The lid closes a robotic mower's electronics tub, and carries its keypad and cover. Datum in mm: x aft from the drive axle, y from the middle, z from the lawn.
- Tub rim: 3.5 wide; outer edge from x −234.5 (half width 101.6) to 55.7 (109.6); top at z 155.1 over the axle, rising 1.7° aft.
- M4 screws from below, meeting the lid at (−220, ±85, 143), (−132, ±92, 146), (−40, ±97, 149), (40, ±98, 151).
- Keypad console, 110 × 80: stands on a plane through (−53.7, 0, 201.2) that falls 7° aft. Screws 90 × 66 apart; leads 46 fore and aft of centre; a spring of 14.2 bore 15 forward.
- Cover: feet at (−165, ±56, 206) and (26, ±56, 193); screws from below at (63, ±30, 170); M4 pegs pointing sideways at x −226, z 170.
- Clear: height drum, radius 50 round x −147, to z 179; battery, x −93 to −56, with its strap 137 wide, to z 173.
- Hose jets; 4,000 a year.

The lid has to seal, and present level faces to parts that lie at many heights. One moulding does that, and at 4,000 a year it pays for its tool. PC-ABS is stiff and tough enough for a 3.5 mm wall.

A flat ledge follows the sloping rim. Under it a 5 mm groove holds a foam gasket, between a 2.5 mm outer skirt and a low inner rib. The skirt reaches 15 mm down, past the joint, so a jet from the side never meets the gasket directly. The eight bosses take threaded inserts in blind holes, so no case screw opens a way through the lid. By themselves, the two bosses at x 40 would miss the inner rib by only 0.3 to 0.4 mm, and mould steel that thin won't last in a slit 4.5 mm deep. So a web 6 mm wide and as deep as the rib joins each of them to it. Beside the webs the steel starts at 1.3 mm and widens from there.

A dome rises over the drum, with three ribs under its front roof. Its rear top is the sloping deck for the console, with holes for four screws and two openings of 8 × 18 mm for leads. A low stud centres the spring. Level pads on the dome take the cover's feet. Two lugs at the tail take its screws, and two at the front hold inserts for the pegs.

The part in build123d (millimetres):

```python
"""Lid."""

import functools
import math
from build123d import *

DRAFT = 1.5
WALL = 3.5  # ledge and dome
WALL_R = WALL / 2
SHUT_OFF = 4  # lean of the faces that a mould's halves shut along
COVER_SLOT_X = -226
COVER_SLOT_Z = 170
COVER_RESTS = [(-165, 56, 206), (26, 56, 193)]  # x, y, height of the seat
COVER_SCREW, TAIL_LUG_X, TAIL_LUG_W, TAIL_LUG_T = (63, 30, 170), (55, 59.3, 66.3), 10, 3  # under the tail
RIM_PLAN = [(-238, 105, 9), (59, 113, 9)]
LEDGE_Z, RIM_SLOPE, RIM_DATUM_Z, SKIRT_H, SKIRT_WALL = 161, 1.7, 147, 15, 2.5
GROOVE_W = 5
DOME_PLAN = [(-222, 73, 16), (46, 75, 12)]
DOME_FRONT = [(-240, 181), (-180, 203)]  # x, z of its roof
CASE_SCREWS = [(-220, 85, 143), (-132, 92, 146), (-40, 97, 149), (40, 98, 151)]  # x, y, height where lid meets tub
PEG_LUG_Y = (99.9, 104)
PANEL_X = -52
PANEL_Z = 214.7
PANEL_SLOPE = 7
DECK_W = -13.6
CONSOLE_SCREWS = [(u, v) for u in (-45, 45) for v in (-33, 33)]
STOP_U = -15
STOP_SEAT_H = 1.2
RAIN_U = -46
RIBBON_U = 46
LID_RIBS = [(-175, 193), (-150, 196), (-125, 199)]
PANEL = Plane((PANEL_X, 0, PANEL_Z), x_dir=(1, 0, 0)).rotated((0, PANEL_SLOPE, 0))
RIM = Plane((0, 0, LEDGE_Z), x_dir=(1, 0, 0)).rotated((0, -RIM_SLOPE, 0))


def tan(degrees):
    return math.tan(math.radians(degrees))


def both(points):
    """Each point and its mirror image across the middle."""
    return [(p[0], side * p[1], *p[2:]) for p in points for side in (-1, 1)]


def whole(half):
    """A half plan and its mirror image as one clockwise ring of corners."""
    return [*half, *[(x, -y, r) for x, y, r in reversed(half) if y]]


def outline(ring, z=0.0, inset=0.0, lean=None):
    """The rounded outline of a clockwise ring at height z, moved in by inset, and each side further by its lean."""
    count = len(ring)
    spots = [Vector(x, y, z) for x, y, _ in ring]
    ways = [(spots[(k + 1) % count] - spots[k]).normalized() for k in range(count)]
    moves = [inset + (lean[k] if lean else 0) for k in range(count)]
    corners = []
    for k in range(count):
        a, b = ways[k - 1], ways[k]
        turn = a.cross(b).Z
        spot = spots[k] + (a * moves[k] - b * moves[k - 1]) / turn
        radius = max(ring[k][2] + math.copysign(1, turn) * inset, 0.5)
        reach = radius * tan(a.get_angle(b) / 2)
        middle = spot + (b - a).normalized() * (math.hypot(radius, reach) - radius)
        corners.append((spot - a * reach, middle, spot + b * reach))
    edges = []
    for k in range(count):
        edges += [Edge.make_three_point_arc(*corners[k]), Edge.make_line(corners[k][2], corners[(k + 1) % count][0])]
    return Wire(edges)


def prism(ring, z0, z1, inset=0.0, draft=0.0, at=None):
    """A ring raised from z0 to z1. It has its size at the height at (z0 if left out), and narrows upward by draft."""
    at = z0 if at is None else at
    if not draft:
        return Solid.extrude(Face(outline(ring, z0, inset)), (0, 0, z1 - z0))
    return Solid.make_loft([outline(ring, z, inset + (z - at) * tan(draft)) for z in (z0, z1)], ruled=True)


def rect(x0, x1, y0, y1, r):
    return [(x0, y0, r), (x0, y1, r), (x1, y1, r), (x1, y0, r)]


def block(x0, x1, y0, y1, z0, z1):
    return Solid.make_box(abs(x1 - x0), abs(y1 - y0), abs(z1 - z0), Plane((min(x0, x1), min(y0, y1), min(z0, z1))))


def peg(at, d, length, way=(0, 0, 1), draft=1.0):
    """A round boss or core pin of diameter d at the point at; it narrows by draft along way."""
    plane = Plane(at, z_dir=way)
    return Solid.make_cone(d / 2, d / 2 - length * tan(draft), length, plane) if draft else Solid.make_cylinder(d / 2, length, plane)


def across(profile, y0, y1):
    """A side profile of (x, z) points drawn out from y0 to y1."""
    return Solid.extrude(Face(Wire.make_polygon([(x, y0, z) for x, z in profile])), (0, y1 - y0, 0))


def corners_of(body, where=lambda at: True, inside=True):
    """The sharp inside (or outside) edges of a body, as far as their middles lie where asked."""
    normals = {}
    for face in body.faces():
        for edge in face.edges().filter_by(lambda edge: where(edge @ 0.5)):
            normals.setdefault(edge, []).append(face.normal_at(edge @ 0.5))
    return [edge for edge, sides in normals.items() if sides[0].get_angle(sides[-1]) > 40 and body.is_inside(edge @ 0.5 + (sides[0] - sides[-1]) * 0.05) == inside]


def coved(body, radius, where=lambda at: True):
    """The body with those inside corners rounded."""
    return body.fillet(radius, corners_of(body, where))


def pair(shape):
    return [shape, shape.mirror(Plane.XZ)]


def under(plane, height=0.0):
    """All that lies below a plane which is moved up by height."""
    return plane.location * block(-500, 500, -300, 300, height - 300, height)


@functools.cache
def lid_body(inset):
    """The lid as a solid: the ledge with its skirt, and the dome that carries the keypad."""
    ledge = (prism(whole(RIM_PLAN), 120 - inset, 175, inset * SKIRT_WALL / WALL, DRAFT, RIM_DATUM_Z) & under(RIM, -inset)).solid()
    if inset == WALL:
        ledge = ledge.fillet(1, ledge.faces().sort_by(Axis.Z)[-1].edges())
    roof = across([*[(x, z - 1.05 * inset) for x, z in DOME_FRONT], (-60, 217 - 1.05 * inset), (80, 217), (80, 100), (DOME_FRONT[0][0], 100)], -99, 99)
    dome = (prism(whole(DOME_PLAN), 130, 230, inset, 4, LEDGE_Z) & roof & under(PANEL, DECK_W - inset)).solid()
    dome = dome.fillet(6 - inset, [e for e in dome.edges() if e.bounding_box().min.Z > 170 and not (abs(e.center().Y) < 1 and -200 < e.center().X < 0)])
    return ledge + dome if inset else coved(ledge + dome, WALL_R)


def tail_lug_sides():
    """What lies between the leaning sides of a tail lug."""
    _, y, top = COVER_SCREW
    half = lambda z: TAIL_LUG_W / 2 + (top - TAIL_LUG_T - z) * tan(SHUT_OFF)
    return Solid.extrude(Face(Wire.make_polygon([(50, y + way * half(z), z) for way, z in ((-1, 135), (1, 135), (1, top), (-1, top))])), (50, 0, 0))


def peg_hole():
    """The hole for a cover peg's insert."""
    return peg((COVER_SLOT_X, PEG_LUG_Y[1] + 1, COVER_SLOT_Z), 5, 6, (0, -1, 0), 0)


@functools.cache
def make_lid():
    ring = whole(RIM_PLAN)
    with BuildPart() as lid:
        add(lid_body(0))
        add(lid_body(WALL), mode=Mode.SUBTRACT)
        add(under(RIM, -SKIRT_H), mode=Mode.SUBTRACT)
        # inner wall of the gasket's groove, webs that fill its narrow gaps to the last two bosses, and the bosses for the inserts
        rib = prism(ring, 135, 170, SKIRT_WALL + GROOVE_W, -0.6, RIM_DATUM_Z) - prism(ring, 134, 171, SKIRT_WALL + GROOVE_W + 1.7, 0.6, RIM_DATUM_Z)
        x, y, z = CASE_SCREWS[-1]
        webs = pair(prism(rect(x - 3, x + 3, y + 3, y + 6, 0.5), z, 170, draft=-0.6))
        add([(wall & under(RIM, -1)) - under(RIM, -WALL - 4.5) for wall in (rib, *webs)])
        for x, y, z in both(CASE_SCREWS):
            add(peg((x, y, z), 9.5, 14, draft=-1) & under(RIM, -1))
            add([peg((x, y, z), 5, 6, draft=0), peg((x, y, z), 4.4, 8.5)], mode=Mode.SUBTRACT)
        add([prism(rect(x - 1, x + 1, -DOME_PLAN[0][1], DOME_PLAN[0][1], 0.5), z, 215, draft=-0.6) & lid_body(WALL / 2) for x, z in LID_RIBS])
        # level seats for the cover's posts, and the lugs for its screws
        for x, y, z in both(COVER_RESTS):
            add(peg((x, y, z), 11, 3.5, (0, 0, -1), -10))
            add(peg((x, y, z - WALL), 7, 5, (0, 0, -1), -5), mode=Mode.SUBTRACT)
        (root, face, end), (x, y, z) = TAIL_LUG_X, COVER_SCREW
        foot = across([(root, LEDGE_Z), (root + 1, z), (end, z), (end, z - TAIL_LUG_T), (face, z - TAIL_LUG_T), (face, 140), (face - 1.8, 140), (face - 1.8, LEDGE_Z)], 0, 2 * y) & tail_lug_sides()
        add(pair(foot - under(RIM, -SKIRT_H) - peg((x, y, z), 3.4, TAIL_LUG_T, (0, 0, -1), 0)))
        # holes in the deck for the keypad's screws and leads, and the seat of the stop spring
        deck = lambda u, v: PANEL.from_local_coords((u, v, DECK_W)) - Vector(0, 0, 6)
        add([*[peg(deck(u, v) - Vector(0.2, 0, 0), 3.8, 9, draft=0) for u, v in CONSOLE_SCREWS], *[Pos(deck(u, 0)) * prism(rect(-4, 4, -9, 9, 2), 0, 9) for u in (RAIN_U, RIBBON_U)]], mode=Mode.SUBTRACT)
        add(peg(PANEL.from_local_coords((STOP_U, 0, DECK_W - 0.5)), 14, STOP_SEAT_H + 0.5, PANEL.z_dir, 15))
        # lugs for the pegs that reach into the cover's slots
        lug = prism(rect(COVER_SLOT_X - 5, COVER_SLOT_X + 5, *PEG_LUG_Y, 1), LEDGE_Z - 8, COVER_SLOT_Z + 5, draft=0.8, at=COVER_SLOT_Z)
        add(pair(lug - peg_hole()))
    return lid.part


result = make_lid()
```
